In a nitrogen vent valve, a welded bellows seals the moving stem, and this piece anchors the bellows' lower end in the valve's body. It rests on a ledge inside the body: a 14 mm bore lies below the ledge, and a 19 mm bore, tapped M20 × 1, rises above it. A screwed bonnet presses down on a ring 14 to 18.4 mm across. An O-ring 15 × 1.5 mm on the ledge must keep gas from passing outside the piece. The 7 mm stem slides through its middle by 2 mm, and the bellows, 13 mm outside and 8 mm inside, is welded on top, of 316L foil. Gas may reach 3 bar, or vacuum. 100 a year.

The seal should not depend on how hard the bonnet is tightened. A spigot 15.2 mm across and 1.15 mm high therefore stops on the ledge, metal to metal, and leaves the 1.5 mm ring squeezed by 23%. The same spigot centres the ring.

Above it the flange is 18.8 mm across: it drops through the tapped bore with 0.1 mm a side, and the bonnet's whole ring bears on it. It is 3 mm thick in all. The hole is 8 mm, equal to the bellows' bore where the two are welded, and leaves the stem 0.5 mm a side, so nothing rubs in the gas.

It is 316L like the foil, which makes the fine weld predictable. Turning suits a round piece, and its tool marks run round the seal face, so they don't form a leak path across it.

CAD program (FreeCAD, mm):

```python
"""Bellows flange."""

import FreeCAD as App
import Part
from FreeCAD import Vector

BELLOWS_FLANGE_D = 18.8
BELLOWS_FLANGE_T = 3
BELLOWS_SPIGOT = (15.2, 1.15)
BELLOWS_BORE = 8


def turned(*profile):
    """A closed profile of (diameter, z), turned about z."""
    points = [Vector(d / 2, 0, z) for d, z in profile]
    section = Part.Face(Part.makePolygon(points + points[:1]))
    return section.revolve(Vector(0, 0, 0), Vector(0, 0, 1), 360)


spigot, step = BELLOWS_SPIGOT
flange = turned(
    (BELLOWS_BORE, 0),
    (spigot, 0),
    (spigot, step),
    (BELLOWS_FLANGE_D, step),
    (BELLOWS_FLANGE_D, BELLOWS_FLANGE_T),
    (BELLOWS_BORE, BELLOWS_FLANGE_T),
)

result = flange
Part.show(result)
```
